In a bench instrument, the front frame and the rear panel are screwed to the ends of a low chamber, built in a tub, and stand free above it. One of these parts on each side ties their tops to the tub. Lengths are from the middle between frame and panel, heights from the bench, widths outward from the tub's side.

- Frame and panel: inner faces at ±177.25 mm. Each has a 5.5 mm hole for an M4 screw at height 285, 10 mm outward.
- Tub side: two M4 studs, standing out 8.5 mm, at ±80 mm, height 75.
- Room: 19 mm outward, up to the flanges of frame and panel.
- Load: 30 N on an open front door pulls the frame's top forward, 30 x 185 / 203 / 2 = 14 N on each side.
- At most 0.5 kg each.
- Dry, under the hood, out of sight.
- 2,000 a year, and the same piece should fit left and right.

Two studs near the bottom and a screw at each top corner set the shape: a flat frame that widens from 200 mm at the foot to the full 354.5 mm at the top. I cut it from 1.5 mm galvanised sheet by laser and bend one lip at each end. Under the hood the zinc is protection enough, so it needs no paint.

The lips reach 17 mm outward and lie flat against frame and panel. Each has a hole for an M4 clinch nut, because 1.5 mm of sheet would hold only two turns of thread. The pull of 14 N, 10 mm out on a lip 30 mm wide, bends it with 14 x 10 / 11.25 = 12 MPa.

The window in the middle takes out about 0.5 kg and leaves bars 23 to 30 mm wide; without it the piece would weigh 0.8 kg. The sloping edges stop 8 mm before the bends, so each lip folds along a straight edge. The part is symmetrical about its middle, so one piece serves both sides.

The part in OpenSCAD (millimetres):

```openscad
// Brace. Ties the tops of the front frame and the rear panel to the tub: x along the case, y up from the bench, z outward.

$fn = 96;

eps = 0.01;
CLEAR_4 = 4.5;
CLINCH_4 = 5.4;  // shank
SEAM = -160;
PANEL_Y = 196;
SHEET = 1.5;

// side braces
BRACE_ZS = [60, 300];
BRACE_EAR = 30;
BRACE_LIP = 17;
BRACE_BAR = 25;
BRACE_FOOT = 100;
BRACE_L = PANEL_Y - SEAM - SHEET;
BRACE_STUDS = [for (u = [-80, 80]) [u, 75]];
BRACE_SCREW = [147, BRACE_ZS[1] - BRACE_EAR / 2];
TUB_W = 274;

low = BRACE_ZS[0];
high = BRACE_ZS[1];
end = BRACE_L / 2 - 2 * SHEET;
ear = high - BRACE_EAR;
bar = BRACE_BAR;

function unit(v) = v / norm(v);

// The arc of radius r that rounds corner p between its neighbours a and b.
function corner(a, p, b, r, steps = 24) =
    let (
        u = unit(a - p),
        v = unit(b - p),
        angle = acos(u * v),
        centre = p + unit(u + v) * r / sin(angle / 2),
        first = p + u * r / tan(angle / 2) - centre,
        start = atan2(first[1], first[0]),
        sweep = sign(cross(p - a, b - p)) * (180 - angle)
    )
    [for (i = [0 : steps])
        let (t = start + sweep * i / steps)
        centre + r * [cos(t), sin(t)]];

// A polygon; r is one corner radius, or one for each corner.
module rounded(points, r = 0) {
    n = len(points);
    polygon([
        for (i = [0 : n - 1])
            let (radius = is_list(r) ? r[i] : r)
            each radius > 0
                ? corner(points[(i + n - 1) % n], points[i], points[(i + 1) % n], radius)
                : [points[i]]
    ]);
}

// Folds the sheet up to the right of the y axis, at an inside radius of one thickness.
module flange(length, height) {
    rotate([90, 0, 0])
        linear_extrude(length) {
            translate([-1, 0])
                square([1, SHEET]);
            intersection() {
                translate([0, 2 * SHEET])
                    difference() {
                        circle(2 * SHEET);
                        circle(SHEET);
                    }
                square(2 * SHEET);
            }
            translate([SHEET, 2 * SHEET])
                square([SHEET, height - 2 * SHEET]);
        }
}

module plate() {
    linear_extrude(SHEET)
        difference() {
            rounded([
                [-BRACE_FOOT, low], [BRACE_FOOT, low],
                [end - 8, ear], [end, ear], [end, high],
                [-end, high], [-end, ear], [8 - end, ear]
            ], [5, 5, 3, 0, 0, 0, 0, 3]);
            rounded([
                [bar - BRACE_FOOT - 10, low + BRACE_EAR],
                [BRACE_FOOT - bar + 10, low + BRACE_EAR],
                [end - bar - 8, high - bar],
                [bar + 8 - end, high - bar]
            ], 10);
            for (p = BRACE_STUDS)
                translate(p)
                    circle(d = CLEAR_4);
        }
}

module lip() {
    difference() {
        translate([end, high, 0])
            flange(BRACE_EAR, BRACE_LIP);
        translate([BRACE_L / 2 - SHEET - eps, BRACE_SCREW[1], BRACE_SCREW[0] - TUB_W / 2])
            rotate([0, 90, 0])
                cylinder(d = CLINCH_4, h = SHEET + 2 * eps);
    }
}

union() {
    plate();
    lip();
    mirror([1, 0, 0])
        lip();
}
```
